This is the ring of a tractor's rear wheel: it carries the tyre outside and six bolt brackets inside. Positions are from its middle plane.

- Bead seats: 766.8 mm diameter, 5 degree taper, at least 36.5 mm wide
- Flanges: faces at -203.2 and +203.2 mm, 28.2 to 29.8 mm high, heel radius 6.4 mm at most
- Shallow well at least 27 mm deep; deep well at least 41.2 mm deep and 47.8 mm wide, starting within 133.4 mm of the + flange
- Brackets: 60 degrees apart, 50 mm long, centred at +56 mm, feet made for a bore of 336.4 mm radius
- Valve hole: 15.7 to 16.1 mm finished, seat at 25 to 35 degrees to the axle, between two brackets
- Loads: 34.5 kN weight over bumps, 6 kN sideways, 8 kN m drive without tyre creep, 2.4 bar
- Airtight, used outdoors, 57 kg at most
- 3,000 a year; no rim-profiling line

Weight and wall go together. In 5 mm S355 the barrel weighs about 48 kg; at 7 mm it would be 67 kg.

Without a profiling line, it is spun from one disc, which also leaves no seam. The well walls slope and no inside radius of the spun profile is under 6 mm, so the sheet can follow the mandrel. An expander then brings the seats to size.

The deep well is 42 mm deep, which with the wall puts the bore at 336.4 mm. Its flat is about 63 mm long, enough for the 50 mm brackets.

Against creep, 750 grooves 0.6 mm deep are rolled across each seat. They start 9.5 mm from the flange, clear of the heel radius.

The step under the front seat falls at 55 degrees, too steep for a valve, so a pad is pressed in at 33 degrees. Its hole is drilled 16 mm, to leave room for paint, and chamfered to spare the rubber. The flange edges roll outwards, away from the tyre.

CAD program (build123d, mm):

```python
"""Barrel. Sized on an expander after forming; knurl, lips and pads are rolled and pressed in cold."""

from math import cos, radians, sin, tan
from build123d import *

WALL = 5  # 4.5 at least after forming
SEAT_D = 766.8
WIDTH = 406.4  # between the flanges
FLANGE_H, FLANGE_W = 28.6, 26
CURL_R, HEEL_R = 11, 6  # top and foot of a flange; the standard allows a heel of 6.4 at most
LIP_R = 0.7  # broken edges, for the bead and the fitter's hands
SEAT_W, SEAT_TAPER, TOE_R = 37, 5, 11  # from the flange to where the toe radius begins
KNURLS, KNURL_DEPTH, KNURL_GROOVE = 750, 0.6, 1.6  # V grooves across each seat, 3.2 apart, which key the bead to the rim
KNURL_FROM, KNURL_L = 9.5, 22  # from the flange
LEDGE_DEPTH, WELL_DEPTH = 27.5, 42  # shallow and deep well, under the bead seat
WELL_FROM, WELL_TO = 23, 93  # floor of the deep well, from the middle of the rim
LEDGE_SLOPES, WELL_SLOPES = (55, 72), (35, 60)  # front and back wall of each well, to the axle
SHOULDER_R, FLOOR_R = 13, 8  # top of the deep well's walls; foot of all walls
PAD_AT, PAD_SLOPE = 130, 33  # a valve pad is pressed under each seat: its foot from the middle of the rim, and its angle to the axle
PAD_W, PAD_L, PAD_FLANK, PAD_R = 36, 42, 45, 8  # its ends run out in the wall and the ledge
VALVE_D, VALVE_AT = 16, 16  # the hole, 15.7 to 16.1 when coated, and how far up the front pad it lies
VALVE_BREAK = 0.75  # chamfer that keeps the hole's edges off the rubber
FOOT_LEAN = 5.9  # lean of the brackets' feet, in degrees; it shapes nothing in the barrel
SEAT_R = SEAT_D / 2
OUTER_R = SEAT_R + FLANGE_H
OUTER_W = WIDTH + 2 * FLANGE_W
LEDGE_R = SEAT_R - LEDGE_DEPTH
TAPER, PAD, LEAN = map(radians, (SEAT_TAPER, PAD_SLOPE, FOOT_LEAN))
FRONT, BACK = ENDS = -1, 1


def on_seat(end, reach):
    """The point of a bead seat at that distance from its flange, as (radius, height)."""
    return SEAT_R - reach * tan(TAPER), end * (WIDTH / 2 - reach)


def corners():
    """The corners of the barrel's tyre side, front to back: (radius, height), and the rounding of each."""
    well_r, halves = SEAT_R - WELL_DEPTH, []
    for end, floor, ledge_slope, well_slope in zip(ENDS, (WELL_FROM, WELL_TO), map(radians, LEDGE_SLOPES), map(radians, WELL_SLOPES)):
        toe_r, toe = on_seat(end, SEAT_W + TOE_R * tan((ledge_slope - TAPER) / 2))
        halves.append([
            ((OUTER_R, end * WIDTH / 2), CURL_R),
            ((SEAT_R, end * WIDTH / 2), HEEL_R),
            ((toe_r, toe), TOE_R),
            ((LEDGE_R, toe - end * (toe_r - LEDGE_R) / tan(ledge_slope)), FLOOR_R),
            ((LEDGE_R, floor + end * (LEDGE_R - well_r) / tan(well_slope)), SHOULDER_R),
            ((well_r, floor), FLOOR_R),
        ])
    return dict(halves[0] + halves[1][::-1])


def pad_face(end, depth=0):
    """A valve pad, midway between two brackets, at that depth under its tyre side."""
    at = (-LEDGE_R - VALVE_AT * sin(PAD), 0, end * (PAD_AT + VALVE_AT * cos(PAD)))
    return Plane(at, x_dir=(0, 1, 0), z_dir=(-cos(PAD), 0, -end * sin(PAD))).offset(-depth)


def valve_seats():
    """The two mouths of the valve hole: tyre side and hub side, each facing out of the wall."""
    return pad_face(FRONT), pad_face(FRONT, WALL).reverse()


def barrel_side(depth):
    """All that lies within the barrel's tyre side (depth 0) or its hub side (depth WALL)."""
    with BuildLine() as tyre_side:
        FilletPolyline((OUTER_R, -OUTER_W / 2), *corners(), (OUTER_R, OUTER_W / 2), radius=list(corners().values()))
    with BuildPart() as side:
        with BuildSketch(Plane.XZ):
            with BuildLine():
                add(tyre_side.wire().offset_2d(depth, side=Side.LEFT, closed=False) if depth else tyre_side.wire())
                Polyline((OUTER_R - depth, -OUTER_W / 2), (0, -OUTER_W / 2), (0, OUTER_W / 2), (OUTER_R - depth, OUTER_W / 2))
            make_face()
        revolve(axis=Axis.Z)
        for end in ENDS:
            face = pad_face(end, depth)
            with BuildPart() as pad:
                with BuildSketch(face):
                    Rectangle(PAD_W - 2 * depth * tan(radians(PAD_FLANK / 2)), PAD_L)
                extrude(amount=-3 * WALL, taper=-PAD_FLANK)
                long_edges = pad.edges().filter_by(Axis(face.origin, face.y_dir))
                fillet(long_edges.group_by(Axis(face.origin, face.z_dir))[-1], PAD_R - depth)
            fillet(side.edges(Select.NEW), PAD_R)
    return side.part


def knurl_grooves():
    """One groove of each seat's knurl."""
    with BuildPart() as grooves:
        for end in ENDS:
            r, height = on_seat(end, KNURL_FROM)
            with BuildSketch(Plane((r, 0, height), x_dir=(0, end, 0), z_dir=(-sin(TAPER), 0, -end * cos(TAPER)))):
                Polygon((0, -KNURL_DEPTH), (KNURL_GROOVE, KNURL_DEPTH), (-KNURL_GROOVE, KNURL_DEPTH), align=None)
            extrude(amount=KNURL_L)
    return grooves.part


with BuildPart() as barrel:  # spun from one disc, so without the butt weld of a roll-formed hoop
    add(barrel_side(0))
    add(barrel_side(WALL), mode=Mode.SUBTRACT)
    levels = barrel.edges().group_by(Axis.Z)
    fillet(levels[0] + levels[-1], LIP_R)
    with Locations(*valve_seats()):
        CounterSinkHole(VALVE_D / 2, VALVE_D / 2 + VALVE_BREAK, WALL, counter_sink_angle=90)
    with PolarLocations(0, KNURLS, start_angle=180 / KNURLS):
        add(knurl_grooves(), mode=Mode.SUBTRACT)

result = barrel.part
```
